The hand of a robot's arm needs a dark pad on the side that faces the body, to mark the palm and take the scuffs. The arm's two shells meet in a plane; measure from there, and from the shoulder's axis.

The inner shell is 72 mm wide at the hand, with a round end of radius 36 about a point 218 below the shoulder. It bulges to about 28 from the plane. The torso's side is 40.5 from the plane, and the arm swings past it.

On the outer shell another pad ends in a band 12 wide, which comes round the tip to the plane; yours should continue it. Right at the tip, on the shell's edge, is a moulding scar 2.6 wide that must not show. The pad is never removed. Annual quantity 2,000.

The pad has to lie on a double curve without gaps, so its underside is the shell's own surface and its outside the same surface 2.2 further out. That takes a mould whose parting follows the arm. The material is black ABS, which can be bonded to the shell for good.

Its outline is a rounded oval, 58 wide and 68 long, centred 213 below the shoulder, which leaves a border of shell on each side. Being only 2.2 proud, it keeps about 10 between the hand and the torso.

From the oval's lower end a band 12 wide runs round the tip and stops 0.2 short of the plane, where it meets the other pad's band. It covers the moulding scar. A small round pocket in its edge, about 3.7 wide and 0.6 deep, leaves the scar room, so the pad still sits down flat.

CAD program (build123d, mm):

```python
"""Palm pad."""

import math
from functools import cache
from build123d import *

SEAM = 0.4  # gap between the two pads' bands, half of it on each side of the plane
ROUND = 0.5523  # the fullness of a circle
ARM_L = 218
ARM_R = (39.5, 27, 36)
ARM_ROWS = [(0, 0), (9, -0.8), (16, -3), (21.5, -7), (25.3, -13), (27.5, -21)]
ARM_INNER = 14.5
PAD_PROUD = 2.2
ELBOW_PAD = (57, 80, -136)
PALM_PAD = (58, 68, -213)
TIP_BAND = 12  # the elbow pad ends square; hand and palm pad run on as a band round the tip


def tan(degrees):
    return math.tan(math.radians(degrees))


def peg(start, way, d, length, draft=1):
    """A drafted pin that is d across at its start and widens along way."""
    return Solid.make_cone(d / 2, d / 2 + length * tan(draft), length, Plane(start, z_dir=way))


def ruled(*wires):
    return Solid.make_loft(list(wires), ruled=True)


def even(rows, count):
    """Rows at even steps, on curves that pass through the given ones and never overshoot them."""
    steps = [math.hypot(b[0] - a[0], max(abs(v - u) for u, v in zip(a[1:4], b[1:4]))) for a, b in zip(rows, rows[1:])]
    rates = [[(v - u) / h for u, v in zip(a, b)] for a, b, h in zip(rows, rows[1:], steps)]
    slopes = [rates[0], *([2 * p * q / (p + q) if p * q > 0 else 0 for p, q in zip(a, b)] for a, b in zip(rates, rates[1:])), rates[-1]]
    out = []
    for i in range(count):
        s, k = i * sum(steps) / (count - 1), 0
        while k < len(steps) - 1 and s > steps[k]:
            s, k = s - steps[k], k + 1
        t, h = s / steps[k], steps[k]
        out.append([(1 + 2 * t) * (1 - t) ** 2 * a + t * (1 - t) ** 2 * h * p + t * t * (3 - 2 * t) * b + t * t * (t - 1) * h * q for a, b, p, q in zip(rows[k], rows[k + 1], slopes[k], slopes[k + 1])])
    return out


def inset(rows, wall, sizes):
    """The rows of the surface that lies wall inside; the first sizes after the height shrink."""
    out = []
    for k, row in enumerate(rows):
        a, b = rows[max(k - 1, 0)], rows[min(k + 1, len(rows) - 1)]
        leans = [math.atan2(a[i] - b[i], b[0] - a[0]) for i in range(1, sizes + 1)]
        drop = wall * math.sin(max(*leans, 0))
        out.append([row[0] - drop, *(v - (wall - drop * math.sin(t)) / math.cos(t) for v, t in zip(row[1:], leans)), *row[sizes + 1:]])
    return out


def skin(section, rows, count, sizes, wall=0, past=(0, 0)):
    """A smooth solid through rows; with wall, the one that lies so far inside. past runs it on beyond its two ends."""
    rows = inset(even(rows, count), wall, sizes)
    for k, near, far in ((0, 1, past[0]), (-1, -2, past[1])):
        f = far / math.dist(rows[k][:2], rows[near][:2])
        rows[k] = [v + (v - u) * f for u, v in zip(rows[near], rows[k])]
    return Solid.make_loft([section(*row) for row in rows])


DOWN = (0, 0, -1)


def arm_wire(z, grow, fall=0):
    """The arm's outline; it stands z over the parting at the hand, and lower by fall at the shoulder."""
    top, waist, hand = (r + grow for r in ARM_R)
    lift = lambda x, y: (x, y, z - fall * (1 + y / ARM_L))
    half = [[(0, top), (ROUND * top, top), (top, ROUND * top), (top, 0)], [(top, 0), (top, -45), (waist, -95), (waist, -150), (hand, -185), (hand, -ARM_L)],
            [(hand, -ARM_L), (hand, -ARM_L - ROUND * hand), (ROUND * hand, -ARM_L - hand), (0, -ARM_L - hand)]]
    return Wire([Edge.make_bezier(*[lift(s * x, y) for x, y in curve[::s]]) for s in (1, -1) for curve in half[::s]])


@cache
def arm_body(shoulder, wall=0):
    return skin(arm_wire, [(z, grow, z * (1 - shoulder / ARM_ROWS[-1][0])) for z, grow in ARM_ROWS], 10, 1, wall, (bool(wall), 0))


def pad_wire(sizes, grow, z):
    w, length, middle = sizes
    low = middle - length / 2
    with BuildSketch() as outline:
        with Locations((0, middle)):
            SlotOverall(length + 2 * grow, w + 2 * grow, rotation=90)
        if sizes == ELBOW_PAD:
            with Locations((0, middle)):
                Rectangle(w + 2 * grow, length / 2 + grow, align=(Align.CENTER, Align.MAX))
        else:
            with Locations((0, low)):
                Rectangle(TIP_BAND + 2 * grow, 30)
    return Pos(0, 0, z) * outline.wire()


sizes = PALM_PAD
shoulder = ARM_INNER

with BuildPart() as pad:
    add(arm_body(shoulder, -PAD_PROUD) & ruled(pad_wire(sizes, 0.3, SEAM / 2), pad_wire(sizes, -0.3, 40)))
    add(arm_body(shoulder, -0.05), mode=Mode.SUBTRACT)
    if sizes == PALM_PAD:  # its band hides the scar of the shell's gate, and leaves it room
        add(peg((0, 2.4 - ARM_L - ARM_R[2], 2.6), DOWN, 5.8, 3, 3), mode=Mode.SUBTRACT)

result = pad.part
```
